We need 2.4 million a year of the screw that works a wire terminal. It turns on the spot and draws a tapped M3 yoke upward.

Heights are from the copper tongue on which its tip stands. The yoke's thread lies at 0.2 to 1.8 mm with the terminal open and at 2.95 to 4.6 mm when shut. A plastic collar with a 3.3 mm gap fills 4.7 to 5.6 mm. A second one, with the same gap, starts at 7.4 mm. The screw must be trapped between them, in a space 5.1 mm wide. The fitter reaches it through a 3.5 mm hole with a 0.6 × 3 mm blade and applies 0.5 N·m, which gives about 1,100 N of thrust. It sits in a dry cabinet and must not rust.

Thrust and torque call for hard steel, and the quantity calls for cold heading. I choose 23MnB4, headed, slotted, thread rolled, hardened to about 35 HRC and zinc plated.

The shank is 5.7 mm long, which leaves the head 0.1 mm above the lower collar while the tip stands on the tongue. The head is 1.5 mm high in a 1.8 mm space. At 4.2 mm diameter it can't pass either the 3.3 mm gaps or the 3.5 mm hole, so the screw can't be lost.

The slot is 0.7 mm wide for the 0.6 mm blade and 0.8 mm deep, leaving 0.7 mm of head beneath it.

M3 has a stress area of 5.03 mm²: 1,100 / 5.03 = 219 MPa, which is light for this steel. The tip is chamfered by 0.3 mm to start in the yoke. Its 2.4 mm flat presses on the copper with 1,100 / 4.5 = 244 MPa, so a slight dimple is to be expected.

The part in build123d (millimetres):

```python
"""Clamp screw."""

from build123d import *

THREAD = 3
SCREW_LENGTH = 5.7
HEAD_D = 4.2
HEAD_H = 1.5
DRIVE_W = 0.7
DRIVE_DEPTH = 0.8


def shape(points):
    with BuildSketch() as sketch:
        Polygon(*[p[:2] for p in points])
        for x, z, r in (p for p in points if len(p) == 3):
            fillet(sketch.vertices().sort_by_distance((x, z))[0], r)
    return sketch.sketch


with BuildPart() as screw:
    with BuildSketch(Plane.XZ):
        add(shape([(0, 0), (THREAD / 2 - 0.3, 0), (THREAD / 2, 0.3), (THREAD / 2, SCREW_LENGTH), (HEAD_D / 2, SCREW_LENGTH),
                   (HEAD_D / 2, SCREW_LENGTH + HEAD_H, 0.3), (0, SCREW_LENGTH + HEAD_H)]))
    revolve(axis=Axis.Z)
    with Locations((0, 0, SCREW_LENGTH + HEAD_H)):
        Box(2 * HEAD_D, DRIVE_W, 2 * DRIVE_DEPTH, mode=Mode.SUBTRACT)

result = screw.part
```
